This part closes the back of a three-pole 415 V switch body and fixes it in a cabinet; 50,000 are needed a year. Take z = 0 at the back plate and x = y = 0 at the body's centre: the housing meets it at z = 7, on an outline of 72 x 45.5 mm with ends 68 x 76. It hangs on a 35 x 7.5 top-hat rail whose 1 mm lips lie just behind z = 5, held below by a sprung latch 10 mm wide (13 over its ears), or on M4 screws at (11, 48) and (−11, −48). Four 2.9 x 38 screws at (±11.75, ±18.5) enter from behind and must reach z = 52. In each pole, at x = 0 and ±23.5 and at both ends, it supports a 10.4 mm wide live bar at z = 19.1, y = 22 and a steel arc plate at z = 22, y = 16. Round each bar a steel terminal cage, 12 mm long with a 2.5 mm floor, stands on the base at z = 7, centred on y = ±29.5. The housing's partitions between the poles meet the base at x = ±11.75. At OFF the moving contact carrier, 67 x 9 mm, rests across the base's middle at z = 7, with up to 0.6 mm of its moulding gate standing out at the centre of its back. Cables up to 35 mm² enter at y = ±37, below z = 18.8, through housing notches 15.4 mm wide with sides leaning 3°.

The base touches live copper and carries the body, so it is injection moulded in PA6-GF30 V0, stiff and flame retardant. One moulding then holds the rail grip, lugs, bar cradles and wire mouths.

The rail recess is 35.3 mm wide at its floor. Two fixed hooks reach about 1.6 mm behind the upper lip, leaving a 1.15 mm slot for the 1 mm sheet. The lower wall is eased by 2 mm, so the body can tilt off its hooks. Slides in the mould form the slots in front of the hooks and under the latch's lips.

The screw heads sit in 6.2 mm wells at z = 14. That keeps them clear of the rail and lets a 38 mm screw end at z = 52. The lugs are 2.8 mm thick with 8 x 4.5 mm slots for the M4 screws.

Each wire mouth is 10.4 x 9.3 mm. Its outer sides lean 3° to match the housing's notches. Thick areas beside the rail are cored from behind.

The part in build123d (millimetres):

```python
"""Base."""

from build123d import *

DRAFT = 0.5
WALL = 2
PLAY = 0.3
SHUT_OFF = 3  # the lean of edges where a mould's halves shut on each other
VESTIGE = 0.6  # room for what is left of a moulding's gate
CUT = Mode.SUBTRACT
SCREW_HOLE = 3.2
SCREW_WELL = 6.2
WIDTH = 72
HEIGHT = 84
PITCH = 23.5
WAIST = 45.5
END_W = 68
END_H = 76
SEAM = 7
RAIL_W, RAIL_FLOOR, RAIL_SLOT, RAIL_GRIP = 35.3, 5, 1.15, 16  # top-hat rail IEC 60715, 35 x 7.5
HOOK_W, KEEL_W, KEEL_T, KEEL_BACK = 19, 20, 3, 0.5
RAIL_EASE = 2  # room behind the lower lip, so that a tilt of 2 degrees takes the body on or off its hooks
LUG_X, LUG_Y, LUG_W, LUG_TOP, LUG_T, LUG_SLOT = 11, 48, 26, 54, 2.8, (8, 4.5)  # M4 screws on 22 x 96
ENTRY_W = 10.4
FOOT_POCKET_W, FOOT_POCKET_X, RIB_X, RIB_Y, RIB_L, RIB_H = 23, 20.5, 2, 28.7, 14, 4
TIE_Y, TIE_SEAT, TIE_BOSS = 18.5, 14, 9  # housing screws
LATCH_W = 10
LATCH_EARS = 13
LATCH_LIP = 7
LATCH_NOSE, LATCH_SEAT, LIP_Y, PEG_L = 15.6, 5, 24.5, 3
BAR_W, BAR_T, BAR_R = 10.4, 2.5, 2
BAR_END, RISER_Y, BAR_TIP, BAR_Z, CONTACT_Z = 36.6, 18, 6.5, 19.1, 32
LINTEL = BAR_Z - PLAY  # the top of a wire mouth, which stands before the bar's end
MOUTH_W = 15.4  # the housing's notch for a wire mouth, at the seam
TERMINAL_Y = 29.5
CAGE_L = 12
CAGE_T = 2.5
CHUTE_L = 6.9
CHUTE_T = 0.8
CHUTE_Y = 9.3
CHUTE_Z = 22
LATCH_SPRING = (0.6, 4, 12, 17, 14)


def both(x, y):
    return [(x, y), (-x, -y)]


def four(x, y):
    return both(x, y) + both(-x, y)


def poles(y):
    return [(x, side * y) for side in (1, -1) for x in POLES]


POLES, BETWEEN = (-PITCH, 0, PITCH), PITCH / 2
TIES = four(BETWEEN, TIE_Y)
BAR_LINE = [(y - TERMINAL_Y, z - BAR_Z + BAR_T / 2) for y, z in
            [(BAR_END, BAR_Z), (RISER_Y + BAR_T / 2, BAR_Z), (RISER_Y + BAR_T / 2, CONTACT_Z), (BAR_TIP, CONTACT_Z)]]
CHUTE_BACK = CHUTE_L - CHUTE_T / 2


def pad(outline, z0, z1, at=((0, 0),), mode=Mode.ADD, draft=DRAFT, ease=0, lean=None):
    """Extrudes an outline from z0 to z1 at each place, with draft toward z1; ease rounds the edges there.

    lean names an axis: the two end faces along it take the shut-off angle.
    """
    way = 1 if z1 > z0 else -1
    solid = extrude(outline, abs(z1 - z0), dir=(0, 0, way), mode=Mode.PRIVATE).solid()
    if draft:
        solid = solid.draft(solid.faces().filter_by(Plane.XY, reverse=True), Plane.XY, way * draft)
    if lean:
        ends = solid.faces().sort_by(lean)
        solid = solid.draft([ends[0], ends[-1]], Plane.XY, way * SHUT_OFF)
    if ease:
        solid = solid.fillet(ease, solid.faces().sort_by(Axis.Z, reverse=way > 0)[0].edges())
    with Locations(*[(x, y, z0) for x, y in at]):
        add(solid, mode=mode)


def block(w, h, z0, z1, at=((0, 0),), mode=Mode.ADD, r=0, draft=DRAFT, ease=0, lean=None):
    """A drafted wall or pocket."""
    with BuildSketch() as outline:
        RectangleRounded(w, h, r) if r else Rectangle(w, h)
    pad(outline.sketch, z0, z1, at, mode, draft, ease, lean)


def post(d, z0, z1, at=((0, 0),), mode=Mode.ADD, draft=DRAFT, ease=0):
    """A drafted boss or hole."""
    with BuildSketch() as outline:
        Circle(d / 2)
    pad(outline.sketch, z0, z1, at, mode, draft, ease)


def strip(plane, line, thickness, radius, width):
    """A strip bent along its middle line."""
    with BuildSketch(plane) as section:
        with BuildLine():
            FilletPolyline(line, radius=radius + thickness / 2)
        trace(line_width=thickness)
    extrude(section.sketch, width / 2, dir=plane.z_dir, both=True)


def make_fixed_contact():
    """Origin on the clamping face, under the terminal screw"""
    with BuildPart() as contact:
        strip(Plane.YZ, BAR_LINE, BAR_T, BAR_R, BAR_W)
    return contact.part


with BuildPart() as base:
    block(WIDTH, WAIST, RAIL_FLOOR, SEAM, r=1, draft=0)
    block(END_W, END_H, RAIL_FLOOR, SEAM, r=1, draft=0)
    block(WIDTH, WAIST, RAIL_FLOOR, 0, r=1)
    block(END_W, END_H, RAIL_FLOOR, 0, r=1)
    # Lugs
    with BuildSketch() as lug:
        root, shoulder = END_H / 2 - 1, HEIGHT / 2
        Polygon((-LUG_W / 2, root), (LUG_W / 2, root), (LUG_W / 2, shoulder), (0, LUG_TOP + 2), (-LUG_W / 2, shoulder), align=None)
        fillet(lug.vertices().sort_by(Axis.Y)[-1], 4.3)
        with Locations((0, LUG_Y)):
            SlotOverall(*LUG_SLOT, rotation=90, mode=CUT)
    ear = extrude(amount=LUG_T, mode=Mode.PRIVATE)
    with PolarLocations(LUG_X, 2):
        add(ear)
    # Rail recess, eased along its lower wall, a keel at each end that lies in the rail's trough, and two fixed hooks
    block(WIDTH + 2, RAIL_W + 0.1, 0, RAIL_FLOOR, mode=CUT)
    lip, eased = RAIL_FLOOR - RAIL_SLOT, RAIL_W / 2 + RAIL_EASE
    with BuildSketch(Plane.YZ):
        Polygon((-eased - 1, 0), (0, 0), (0, lip), (-eased, lip), align=None)
    extrude(amount=WIDTH, both=True, mode=CUT)
    for x, y in both((WIDTH - KEEL_T) / 2, 0):
        loft([Pos(x, y, RAIL_FLOOR) * Face.make_rect(KEEL_T, KEEL_W), Pos(x, y, KEEL_BACK) * Face.make_rect(KEEL_T - 0.2, KEEL_W - 5)], ruled=True)
    block(HOOK_W, 3, lip, 0, [(s * (WIDTH - HOOK_W - 1) / 2, RAIL_GRIP + 1.5) for s in (1, -1)])
    # Coring, and the latch's channel, lips and spring peg
    channel = LATCH_EARS + 2 * PLAY
    for side, edge in ((-1, eased + 1), (1, RAIL_W / 2)):
        foot_y, foot_h = side * (END_H / 2 + edge) / 2, END_H / 2 - edge - 2 * WALL
        block(FOOT_POCKET_W, foot_h, 0, RAIL_FLOOR, [(s * FOOT_POCKET_X, foot_y) for s in (1, -1)], CUT, r=1, ease=0.5)
    block(channel, foot_h, 0, RAIL_FLOOR, [(0, foot_y)], CUT, r=1, ease=0.5)
    block(channel, 40, 0, RAIL_FLOOR, [(0, -RAIL_GRIP - 20)], CUT)
    block(3, LATCH_LIP, 0, WALL, [(s * (LATCH_W / 2 + 1.7), -LIP_Y) for s in (1, -1)], draft=0)
    block(3.8, PEG_L, RAIL_FLOOR, 1, [(0, -LATCH_NOSE - LATCH_SEAT - LATCH_SPRING[4] - PEG_L / 2)])
    # Cradles for the fixed contacts, rests for the arc chutes, wire mouths, and creepage ribs beside the partitions
    block(BAR_W - PLAY, 3, SEAM, BAR_Z + 1, poles(TERMINAL_Y - CAGE_L / 2 - 1.7))
    with Locations(*[Location((x, y, BAR_Z), 0 if y > 0 else 180) for x, y in poles(TERMINAL_Y)]):
        add(make_fixed_contact(), mode=CUT)
    block(BAR_W, WALL, SEAM, CHUTE_Z, poles(CHUTE_Y + CHUTE_BACK))
    block(MOUTH_W - 0.4, WALL, SEAM, LINTEL, poles((END_H - WALL) / 2), lean=Axis.X)
    block(ENTRY_W, 3, LINTEL, SEAM + CAGE_T, poles((END_H - WALL) / 2), CUT)
    for x in (BETWEEN - RIB_X, BETWEEN + RIB_X):
        block(1.3, RIB_L, SEAM, SEAM + RIB_H, four(x, RIB_Y))
        block(1.3, RIB_L / 2 - 1, SEAM, TIE_SEAT + WALL + RIB_H, four(x, RIB_Y - RIB_L / 4 - 0.5))
    post(7, SEAM, SEAM - VESTIGE, mode=CUT, draft=30)  # clears the carrier's gate vestige
    # Screw wells keep the heads away from the rail
    post(TIE_BOSS, SEAM, TIE_SEAT + WALL, TIES)
    post(SCREW_WELL, 0, TIE_SEAT, TIES, CUT)
    post(SCREW_HOLE, TIE_SEAT, TIE_SEAT + WALL, TIES, CUT, draft=0)

result = base.part
```
